Needed: a hinge pin for the lifting links of a floor scrubber, 1,600 a year.

Datum: the middle of the pin's length.
- The inner bracket has two cheeks, 3 or 4 mm thick, with outer faces at ±40 mm and 8.1 mm holes.
- The link's two arms lie outside them on lined bushes with a bore of 8.06 mm. Each bush is 5.5 mm long with its flange and needs 0.4 mm of play at both ends.
- On some pins the 16 mm wide eye of an actuator rod sits in the middle and pulls with up to 300 N.
- If the tool catches on the floor, the link puts 940 N on the pin, shared by its two arms.
- The joint swings by less than 30°, slowly, in water and detergent.
- The pin must come out for service, from either side, with common hand tools.

The rod's pull in the middle is the hardest case. Each cheek bears 150 N, and the bending moment is 150 × (38.5 − 4) = 5.2 N·m. In an 8 mm pin that is 103 MPa. The link's 470 N on each side acts only about 5 mm from the cheek and gives some 48 MPa. Stainless 304 bears both and does not rust in the bushes.

Bright bar already has the size and finish for the bushes, so only the ends are turned. Each has a groove, 6 mm in diameter and 0.75 wide, for a 0.7 mm E-clip. The grooves start at ±46.3 mm: 40 for the cheek, 5.5 for the bush and 0.4 of play on each side of it.

Beyond each groove 2.25 mm of bar remains to hold the clip, which makes the pin 98.6 mm long. With a clip at both ends it can be drawn out either way, and 0.5 mm chamfers lead it through the bushes.

The part in FreeCAD (millimetres):

```python
"""Link pin."""

import FreeCAD as App
import Part
from FreeCAD import Vector

CHEEK_Y = 40
PIN_D = 8
END_PLAY = 0.4
BUSH_L = 5.5
LONG_GRIP = CHEEK_Y + BUSH_L + 2 * END_PLAY
GROOVE_D = 6
GROOVE_W = 0.75
PIN_END = 3


def turned(*points):
    """A solid of revolution about z through (radius, z) points."""
    wire = Part.makePolygon([Vector(x, 0, z) for x, z in [*points, points[0]]])
    return Part.Face(wire).revolve(Vector(0, 0, 0), Vector(0, 0, 1), 360)


grip = LONG_GRIP

r, g, end = PIN_D / 2, GROOVE_D / 2, grip + PIN_END
half = [(r, grip), (g, grip), (g, grip + GROOVE_W), (r, grip + GROOVE_W), (r, end - 0.5), (r - 0.5, end), (0, end)]

result = turned(*half, *[(x, -z) for x, z in half[::-1]])
Part.show(result)
```
